- Turns with a motor's rotor and drives a sensor wheel, from which the electronics tell which turn the rotor is in.
- The wheel must stand at a different angle, at least 25° apart, for each of twelve rotor turns.
- Datum: the rotor axis; lengths from the rotor's rear end, forward.
- Wheel: module 0.3, 72 teeth, 20° pressure angle, moulded, teeth thinned by 0.04 mm. Its axis is 17.2 mm away and its teeth span 0 to 1.1 mm.
- Rotor end: aluminium, 9 mm across with a flat 4 mm from the axis, 1.5 mm long.
- A bearing seat of 15 mm bore must pass over this part when the motor is opened.
- 900 rpm, almost no load, warm air.
- 3,000 a year.

With 42 teeth, each rotor turn moves the wheel by 42/72, or 210°. Over twelve turns it stands once at every multiple of 30°. The two pitch radii add up to 17.1 mm, so the 17.2 mm centre distance leaves 0.1 mm for mouldings that stray or swell.

The tips measure 13.2 mm and pass the 15 mm seat with 0.9 mm to spare on each side.

The load is next to nothing, so it is a plastic gear. PA6 moulds small teeth well and takes glue. The teeth are thinned by 0.04 mm. With the wheel's own play and the extra centre distance that makes about 0.15 mm, or 0.8° at the wheel, far below the 30° steps.

The bore is 9.1 mm with its flat at 4.05 mm, which leaves room for glue, and the flat sets the angle. Between bore and tooth roots 1.4 mm of wall remains. The gear fills the 1.5 mm seat and covers the wheel's teeth fully. With straight sides throughout, a simple two-part mould does.

The model, in build123d:

```python
"""Encoder pinion. It passes through the seat of the hub bearing, so the middle cover comes off over it."""

from math import acos, cos, degrees, pi, radians, sin, tan
from build123d import *

PRESSURE_ANGLE = 20
PINION_FRONT = -24
HUB_END = -25.5
PINION_SEAT_D = 9
PINION_FLAT = 4
ENCODER_MODULE = 0.3
PINION_TEETH = 42
ENCODER_BACKLASH = 0.04
PLASTIC_BOND = 0.1  # on the diameter: room for glue in a moulding


def polar(r, angle):
    return r * cos(radians(angle)), r * sin(radians(angle))


def flank(module, teeth, thinner, root, tip):
    """One side of the tooth on +x, as (radius, angle) from root to tip."""
    pitch = module * teeth / 2
    base = pitch * cos(radians(PRESSURE_ANGLE))
    involute = lambda r: tan(acos(base / r)) - acos(base / r)
    half = lambda r: degrees((pi * module / 2 - thinner) / (2 * pitch) + involute(pitch) - involute(max(r, base)))
    start = max(root, base)
    radii = [start + (tip - start) * k / 4 for k in range(5)] if tip > base else [tip]
    return [(r, half(r)) for r in ([root] if root < base else []) + radii]


def toothed(side, teeth, turn=0, bottom=None):
    """The outline of a wheel whose teeth have that side; with bottom, the gaps are rounded down to that radius."""
    (root, foot), (tip, crest) = side[0], side[-1]
    with BuildLine() as tooth:
        for way in (-1, 1):
            points = [polar(r, way * a) for r, a in side]
            if foot == side[1][1]:
                Line(points.pop(0), points[0])
            if len(points) > 1:
                Spline(*points)
        ThreePointArc(polar(tip, -crest), (tip, 0), polar(tip, crest))
        ThreePointArc(polar(root, foot), polar(bottom or root, 180 / teeth), polar(root, 360 / teeth - foot))
    return upward(Face(Wire([edge.rotate(Axis.Z, turn + 360 * k / teeth) for k in range(teeth) for edge in tooth.edges()])))


def tip_d(module, teeth):
    return module * (teeth + 2)


def root_d(module, teeth):
    return module * (teeth - 2.5)


def spur(module, teeth, thinner):
    return toothed(flank(module, teeth, thinner, root_d(module, teeth) / 2, tip_d(module, teeth) / 2), teeth)


def upward(sketch):
    return Sketch([face if face.normal_at().Z > 0 else -face for face in sketch.faces()])


PINION_W = PINION_FRONT - HUB_END
PINION_BORE = PINION_SEAT_D + PLASTIC_BOND

with BuildPart() as pinion:
    extrude(spur(ENCODER_MODULE, PINION_TEETH, ENCODER_BACKLASH), PINION_W)
    with BuildSketch():
        Circle(PINION_BORE / 2)
        split(bisect_by=Plane.YZ.offset(PINION_FLAT + PLASTIC_BOND / 2), keep=Keep.BOTTOM)
    extrude(amount=PINION_W, mode=Mode.SUBTRACT)

result = pinion.part
```
